- The middle of a propellant tank: it joins two domes and hangs the tank in a frame.
- Datum: tank axis. Each dome ends in a straight titanium skirt, 236 mm inside and 2 mm thick, to be welded on from either side.
- Inside, four sheet vanes need a hold. Their outer edges must stay 4 mm off the tank wall, so that the gap draws liquid along.
- The frame is 8 mm aluminium plate with a 246 mm opening. A second tank's axis is 284 mm away on the same frame.
- Pressure 20 bar; a full tank weighs about 16 kg and sees 6 g along its axis.
- Wetted by an ADN monopropellant for up to five years.
- 24 a year.

One flat ring can do all three jobs: weld seat, vane support and mounting flange. Titanium grade 2 matches the domes for welding, and a 4 mm plate needs only the laser.

The bore is 228 mm, so a lip stands 4 mm inside the skirts. It backs the welds, and vanes that touch it are held at just the gap they need. But an unbroken lip also shuts that gap: its 4 mm fill all of the 4 mm, and dam the liquid on its way from one dome to the other. So the bore has a notch on both sides of each vane, 6 mm wide and 3 mm deep, with a 4 mm land between them to hold the vane. The four lands stand 90° apart, the first 45° from a screw hole; 1 mm of lip is left behind the welds at the notches.

Outside, 276 mm leaves 8 mm to the neighbouring tank's ring. Six 5.5 mm holes on a 260 mm circle take M5 screws into the frame; the circle lies 7 mm outside the opening's edge and 8 mm inside the ring's. At 6 g the tank pulls with 16 × 6 × 9.81 = 0.94 kN, or 160 N a screw.

The flange stands on one side of the frame, so the tank comes out whole.

The model, in CadQuery:

```python
"""Girth ring."""

import math
import cadquery as cq

CLEAR = {3: 3.4, 4: 4.5, 5: 5.5, 6: 6.6, 8: 9, 10: 11}  # clearance holes
TANK_R = 118
GIRTH_LIP = 4
GIRTH_D = 276
GIRTH_T = 4
GIRTH_PCD = 260
NOTCH_W, NOTCH_DEPTH, LAND_W = 6, 3, 4  # the liquid's way past the lip, on both sides of the land that holds a vane
NOTCH_TURN = math.degrees((LAND_W + NOTCH_W) / 2 / (TANK_R - GIRTH_LIP))  # from the vane to the middle of a notch

girth = (
    cq.Workplane("XY")
    .circle(GIRTH_D / 2)
    .circle(TANK_R - GIRTH_LIP)
    .extrude(GIRTH_T)
)
for s in (1, -1):
    notches = (
        cq.Workplane("XY")
        .polarArray(TANK_R - GIRTH_LIP, 45 + s * NOTCH_TURN, 360, 4)
        .rect(2 * NOTCH_DEPTH, NOTCH_W)
        .extrude(GIRTH_T)
    )
    girth = girth.cut(notches)

holes = (
    cq.Workplane("XY")
    .polarArray(GIRTH_PCD / 2, 0, 360, 6)
    .circle(CLEAR[5] / 2)
    .extrude(GIRTH_T)
)
girth = girth.cut(holes)

result = girth
```
